- Carries one base pivot of a scissor-lift table; 6,000 a year.
- Stands on a 25 mm wide steel rail. Datum: the rail's top face.
- Holds a 29.8 mm round steel boss, with its axis 27 mm above the datum and square to the rail.
- The boss reaches inward. The pivot load, 3.5 kN and mostly along the rail, acts 100 mm from the rail's centre line.
- An arm passes 25 mm inside the rail's inner face. That gap must stay open for fingers.
- A matching part comes down from above to 85.5 mm over the datum when the table shuts; keep 25 mm clear of it.
- A push-in plug with a 10 mm skirt and a 2.5 mm cap may close an open top.
- Indoors, with splashes and disinfectant.

The offset load twists this part about its upright axis: 3.5 kN x 100 mm = 350 N·m. A closed section takes that well, so I use a short upright length of 25 x 50 x 3 mm tube in S355. The twist gives about 56 MPa.

The boss passes through both side walls, which hold it as a couple. The inner wall takes 3.5 x 111 / 22 = 17.7 kN, or 196 MPa bearing on 3 x 30 mm. A 1.5 mm wall would see about 370 MPa, above the steel's 355.

The 25 mm width sits flush with the rail, so the finger gap stays open. At 57 mm long, the tube leaves 15 mm above the 30 mm hole, enough for the plug's skirt. With its cap it stands 59.5 mm high and keeps 26 mm from the part above.

It is sawn square, drilled across in one pass, welded and powder-coated.

The part in CadQuery (millimetres):

```python
"""Bracket, drawn lying down: up is +x, the rail's top face is at x = -28.5, and the rail runs along z."""

import cadquery as cq

HEAVY = (25, 50, 3, 4.5)
TRACK_T = 3
BRACKET_H = 57
ROLLER_D = 48
PIVOT_UP = TRACK_T + ROLLER_D / 2
LONG_SEAT_D = 30


def tube(section, length):
    """A length of rectangular tube along x."""
    w, h, wall, r = section
    bore = (
        cq.Workplane("XY")
        .box(length, w - 2 * wall, h - 2 * wall)
        .edges("|X")
        .fillet(r - wall)
    )
    return cq.Workplane("XY").box(length, w, h).edges("|X").fillet(r).cut(bore)


seat = LONG_SEAT_D

result = tube(HEAVY, BRACKET_H).cut(
    cq.Workplane("XZ")
    .center(PIVOT_UP - BRACKET_H / 2, 0)
    .circle(seat / 2)
    .extrude(HEAVY[0], both=True)
)
```
